Design the piece that sits on the nail of a finger 14 to 18 mm wide and carries three servos in a row, each 8.3 mm along the finger and 20 mm high; 20 a year, used indoors. Take X from the front servo's front face toward the knuckle, Y from the servos' pad-side end toward the nail side and Z from the finger's middle plane: the finger's axis is at Y −13.5, two 1 mm layers of 10 mm strap cross at X 29.5 to 39.5, and moving links pass at X −6, Z −13, at X 25, Z −14 and at X 9, Z +14, each wandering up to 4 mm. Two servos face −Z and the third +Z, each with a stub 4 mm wide and 0.8 mm proud at Y 20 that ends 3.1 mm past the middle plane toward its output; a 5 N press reacts into the nail through 2 mm linings, and the leads need anchoring on both flanks.

Servos, finger, strap and links all meet in this piece, and at 20 a year resin printing makes it in one. It prints standing on its flat back, so the skin side carries no support marks.

The frame is 9.4 mm deep, with a 25.2 × 20.3 mm window that leaves 0.15 mm round the row. Blind keyways in the back wall take the stubs, and their floors set each servo's depth. The cradle's radius is 10 mm, which leaves 8 over the linings. The hood over the fingertip ends at X 4.2 and the saddle begins at X 19.5, so the link at X 9 passes between them. The saddle's lower wing stops 52° from the nail to clear the link at X 25.

The cradle runs on to X 41.5 as a tongue, so the strap pulls where the finger bears. Its slot is 11 × 2.4 mm, with floor edges rounded to 0.8 mm for the tape. Small eyes on the flanks anchor the leads.

CAD program (FreeCAD, mm):

```python
"""Body."""

import math

import FreeCAD as App
import Part
from FreeCAD import Vector

SERVO_L, SERVO_W = 20.0, 8.3
CASE_H = 12.2
STUB, STUB_W, STUB_H, STUB_Z = 0.8, 4.0, 1.0, 9.6  # the ear at the lead's end is cut off flush, the other trimmed to this stub
EDGE = 0.3
LEGS = {"front": (0, -1), "rear": (1, -1), "side": (2, 1)}  # each servo's row and which way up it stands
FRAME_H, FRAME_END, FRAME_BACK, FRAME_EDGE, FIT, WINDOW_FIT = 9.4, 2.4, 2.9, 0.2, 0.1, 0.15
FRAME_L = 3 * SERVO_W + FRAME_END
FINGER_Y, RIM_Y, CRADLE_R, CRADLE_WALL, RIM_ROUND = -13.5, -15.0, 10.0, 1.5, 0.5
HOOD_R, HOOD_BLEND, NAIL_X, SADDLE_X = 8.5, 1.5, 8.3, 19.5
HOOD_X, HOOD_END = 6.3, 4.2  # the hood ends a little short, so that the side link passes
WING_ANGLE = 52  # the saddle's lower wing ends so far from the nail, so that the rear link passes
TONGUE_END, TONGUE_TOP, TONGUE_ROUND = 41.5, 1.6, 0.8  # the cradle runs on under the strap
SLOT_W, SLOT_T, SLOT_FLOOR = 11.0, 2.4, -2.0  # for two layers of 10 x 1 tape
RIM_W = 3.6
RIM_PROUD = 0.3
TIP_PAD_W = 7.0
STRAP_W = 10.0
STRAP_X = 29.5
LAYER_GAP = 0.05
TIE_X = 21.8
TIE_Y = -2.7
TIE_Z = 6.6
LOW_TIE_X = 25.6
LOW_TIE_Y = -1.8
LOW_TIE_Z = -5.2
TIE_EYE_D, TIE_EYE_HOLE, TIE_EYE_W = 3.0, 1.0, 1.2  # on the frame's flanks

finger = Vector(HOOD_X, FINGER_Y, 0)
X, Y, Z = Vector(1, 0, 0), Vector(0, 1, 0), Vector(0, 0, 1)


def dome(radius, side):
    """The arc from the hood's tip to its end, on one side of the finger's axis."""
    angle = math.acos((HOOD_X - HOOD_END) / radius)
    points = [finger - X * (radius * math.cos(a)) + side * (radius * math.sin(a)) for a in (0, angle / 2, angle)]
    return Part.Arc(*points)


def along_x(edge):
    """Whether an edge is straight and parallel to the finger."""
    return isinstance(edge.Curve, Part.Line) and abs(edge.Curve.Direction.x) > 0.9999


# frame round the three servos
body = Part.makeBox(FRAME_L + FRAME_END, SERVO_L + FRAME_BACK - FINGER_Y, FRAME_H, Vector(-FRAME_END, FINGER_Y, -FRAME_H / 2))
body = body.makeFillet(RIM_ROUND, [e for e in body.Edges if e.CenterOfMass.x < -FRAME_END + FIT and abs(e.CenterOfMass.z) > FRAME_H / 2 - FIT])
body = body.makeChamfer(FRAME_EDGE, max(body.Faces, key=lambda f: f.CenterOfMass.y).Edges)

# hood over the fingertip, blended into the frame
crown = dome(HOOD_R + CRADLE_WALL, Vector(0, 0, -1))
outline = Part.Wire([crown.toShape(), Part.makePolygon([crown.EndPoint, Vector(HOOD_END, FINGER_Y, 0), crown.StartPoint])])
hood = Part.Face(outline).revolve(finger, X, 360)
body = body.fuse(hood).removeSplitter()
blend = [
    e
    for f in body.Faces
    if isinstance(f.Surface, Part.Sphere)
    for e in f.Edges
    if not e.Degenerated and e.CenterOfMass.y > FINGER_Y + FIT and e.CenterOfMass.x < HOOD_END - FIT
]
body = body.makeFillet(HOOD_BLEND, blend)

# saddle behind the nail; the sides are open between it and the hood, for the links
saddle_r = CRADLE_R + CRADLE_WALL
middle = Vector(SADDLE_X, FINGER_Y, 0)
start, halfway, end = [
    middle + Y * (saddle_r * math.cos(math.radians(a))) + Z * (saddle_r * math.sin(math.radians(a)))
    for a in (-WING_ANGLE, (180 - WING_ANGLE) / 2, 180)
]
outline = Part.Wire([Part.Arc(start, halfway, end).toShape(), Part.makePolygon([end, middle, start])])
saddle = Part.Face(outline).extrude(Vector(FRAME_L - SADDLE_X, 0, 0))
body = body.fuse(saddle).removeSplitter()

# tongue for the strap
tongue = Part.makeBox(TONGUE_END - FRAME_L, TONGUE_TOP - FINGER_Y, FRAME_H, Vector(FRAME_L, FINGER_Y, -FRAME_H / 2))
tongue = tongue.makeFillet(TONGUE_ROUND, [e for e in tongue.Edges if e.CenterOfMass.y > TONGUE_TOP - FIT and abs(e.CenterOfMass.z) > FRAME_H / 2 - FIT])
body = body.fuse(tongue).removeSplitter()

# room for the finger, which narrows into the hood
tip = dome(HOOD_R, Vector(0, -1, 0))
outline = Part.Wire([
    tip.toShape(),
    Part.makePolygon([
        tip.EndPoint,
        Vector(NAIL_X, FINGER_Y - CRADLE_R, 0),
        Vector(TONGUE_END, FINGER_Y - CRADLE_R, 0),
        Vector(TONGUE_END, FINGER_Y, 0),
        tip.StartPoint,
    ]),
])
body = body.cut(Part.Face(outline).revolve(finger, X, 360))
body = body.cut(Part.makeBox(60, 20, 40, Vector(-10, RIM_Y - 20, -20)))

# straight seats for the rim's foam and the tip pad
body = body.cut(Part.makeCylinder(HOOD_R + LAYER_GAP, RIM_W - RIM_PROUD, Vector(HOOD_X, RIM_Y, 0), Y))
pad_w = TIP_PAD_W + 2 * FIT
pad = Part.makeCylinder(CRADLE_R, pad_w, Vector(NAIL_X, FINGER_Y, -pad_w / 2), Z, 90)
pad.rotate(Vector(NAIL_X, FINGER_Y, 0), Z, 90)
body = body.cut(pad)

# no sharp edge toward the skin
body = body.makeFillet(RIM_ROUND, [e for e in body.Edges if e.CenterOfMass.y < RIM_Y + FIT / 10 and e.Length > 2 * CRADLE_WALL])
body = body.makeFillet(RIM_ROUND, [e for e in body.Edges if e.CenterOfMass.z < -FRAME_H / 2 - 1 and along_x(e)])
body = body.makeFillet(RIM_ROUND, max(body.Faces, key=lambda f: f.CenterOfMass.x).Edges)

# window for the servos, with a lead-in from both flanks
body = body.cut(Part.makeBox(3 * SERVO_W + 2 * WINDOW_FIT, SERVO_L + 2 * WINDOW_FIT, FRAME_H, Vector(-WINDOW_FIT, -WINDOW_FIT, -FRAME_H / 2)))
# Each servo goes in output first, so that its lead never enters the window. Its stub runs down a keyway in the back wall and stops on the floor
key_w, key_t, key_h = STUB_W + 2 * WINDOW_FIT, 2 * (STUB + WINDOW_FIT), STUB_Z + STUB_H
for row, up in LEGS.values():
    base = -up * (CASE_H - FRAME_H / 2)
    corner = Vector((row + 0.5) * SERVO_W - key_w / 2, SERVO_L - key_t / 2, min(base, base + up * key_h))
    body = body.cut(Part.makeBox(key_w, key_t, key_h, corner))
lead_in = [
    e
    for e in body.Edges
    if abs(abs(e.CenterOfMass.z) - FRAME_H / 2) < 0.001
    and -FRAME_END / 2 < e.CenterOfMass.x < FRAME_L - FRAME_END / 2
    and -1 < e.CenterOfMass.y < SERVO_L + FRAME_BACK / 2
]
body = body.makeChamfer(EDGE, lead_in)

# eyes for the ties that anchor the leads
for x, y, z in ((TIE_X, TIE_Y, TIE_Z), (LOW_TIE_X, LOW_TIE_Y, LOW_TIE_Z)):
    r = TIE_EYE_D / 2
    tip_r = math.copysign(r, z)
    root = 0.6 * z
    side = y - TIE_EYE_W / 2
    a, b = Vector(x - r, side, z), Vector(x + r, side, z)
    c, d = Vector(x + r, side, root), Vector(x - r, side, root)
    outline = Part.Wire([
        Part.Arc(a, Vector(x, side, z + tip_r), b).toShape(),
        Part.LineSegment(b, c).toShape(),
        Part.Arc(c, Vector(x, side, root - tip_r), d).toShape(),
        Part.LineSegment(d, a).toShape(),
    ])
    eye = Part.Face(outline).extrude(Vector(0, TIE_EYE_W, 0))
    body = body.fuse(eye).removeSplitter()
    body = body.cut(Part.makeCylinder(TIE_EYE_HOLE / 2, TIE_EYE_W, Vector(x, side, z), Y))

# slot through the tongue, its floor rounded where the strap bears on it
body = body.cut(Part.makeBox(SLOT_W, SLOT_T, FRAME_H, Vector(STRAP_X + STRAP_W / 2 - SLOT_W / 2, SLOT_FLOOR, -FRAME_H / 2)))
floor = [e for e in body.Edges if e.CenterOfMass.x > FRAME_L and abs(e.CenterOfMass.y - SLOT_FLOOR) < FIT and along_x(e)]
body = body.makeFillet(TONGUE_ROUND, floor)

result = body
Part.show(result)
```
